An elevon must swing 35° each way on the rear edge of a small aircraft's wing, moved by a servo that stalls at 0.11 N m; the air already takes 0.07 N m of that. Wing and elevon are twin-wall polypropylene, 3 mm thick with 0.2 mm skins and flutes at 3.25 mm pitch parallel to the hinge line. Their edges stand 3.05 mm apart, and the joint runs from x 5 to x 345 off the aircraft's centre. A control horn's foot, 21.5 x 10 mm, sits on the elevon 3 to 13 mm behind the hinge line, starting at x 39.5. Its two 2 mm screws, at x 45.5 and 53.5, enter a 13 x 5 mm block that lies flush in the elevon 7.6 mm behind the line. Two hinges are needed a year, and they work in damp air.

About 0.04 N m of the servo is free, so bending must cost well under that. A polypropylene film 0.125 mm thick, 339 mm long and free over 3.05 mm takes 0.014 N m at 35°. At the skin's own 0.2 mm it would take four times as much and stall the servo.

Polypropylene also welds to the sheet. The strip is 9.95 mm wide: the open gap plus one flute on each side, where a bar slid into the flute can back the weld. The outline is laser cut.

The strip runs unbroken past the horn. A tab, 21.5 mm wide and reaching 13 mm behind the hinge line, goes under the horn's foot, so the screws clamp film and elevon together where the line pulls. An opening of 14.65 x 5.3 mm over the block lets the screws through. The tab's corners have a 2 mm radius, also where it leaves the strip.

CAD program (CadQuery, mm):

```python
"""Elevon hinge."""

from math import radians, tan
import cadquery as cq

FLUTE = 3.25
WEB = 0.2
SLOT_PLAY = 0.3  # the sheet's thickness strays by 0.15
CORNER = 1.1
HINGE_WIDTH, HINGE_T = 3 * FLUTE + WEB, 0.125
SPAN = 690
TIP = SPAN / 2
ELEVON_ROOT = 5
ARM_Z = 27
SERVO_X = 13.5
LINE_X = SERVO_X + ARM_Z
HORN_T = 2
HORN_FRONT = 20
FOOT_LENGTH = 21.5
FOOT_WIDTH = 10
FOOT_SETBACK = 3
FOOT_MIDDLE = (HORN_T * tan(radians(HORN_FRONT)) - FOOT_WIDTH) / 2 - FOOT_SETBACK
HORN_SCREWS = (6, 14)
SPACER_LENGTH, SPACER_WIDTH = 13, 5  # a sawn block in the sheet between the feet, so that the screws don't crush the flutes
SPACER_X = sum(HORN_SCREWS) / 2
ELEVON_SPACER = LINE_X - HORN_T / 2 + SPACER_X
SPACER_SLOT = (SPACER_LENGTH + 1.5 * CORNER, SPACER_WIDTH + SLOT_PLAY, CORNER)


def hinge_strip(start, end, spacer):
    """An unbroken strip along the hinge line. Its tab lies under the horn's foot, where the screws pass through its opening and clamp it."""
    tab_width = FOOT_SETBACK + FOOT_WIDTH
    tab = cq.Workplane("XY").box(FOOT_LENGTH, tab_width, HINGE_T).translate((spacer, -tab_width / 2, 0))
    length, width, corner = SPACER_SLOT
    slot = (
        cq.Workplane("XY")
        .box(length, width, 2 * HINGE_T)
        .edges("|Z")
        .fillet(corner)
        .translate((spacer, FOOT_MIDDLE, 0))
    )
    return (
        cq.Workplane("XY")
        .box(end - start, HINGE_WIDTH, HINGE_T)
        .translate(((start + end) / 2, 0, 0))
        .union(tab)
        .edges("|Z")
        .filter(lambda e: abs(e.Center().x - spacer) < FOOT_LENGTH)
        .fillet(2)
        .cut(slot)
    )


result = hinge_strip(ELEVON_ROOT + 1, TIP, ELEVON_SPACER)
```
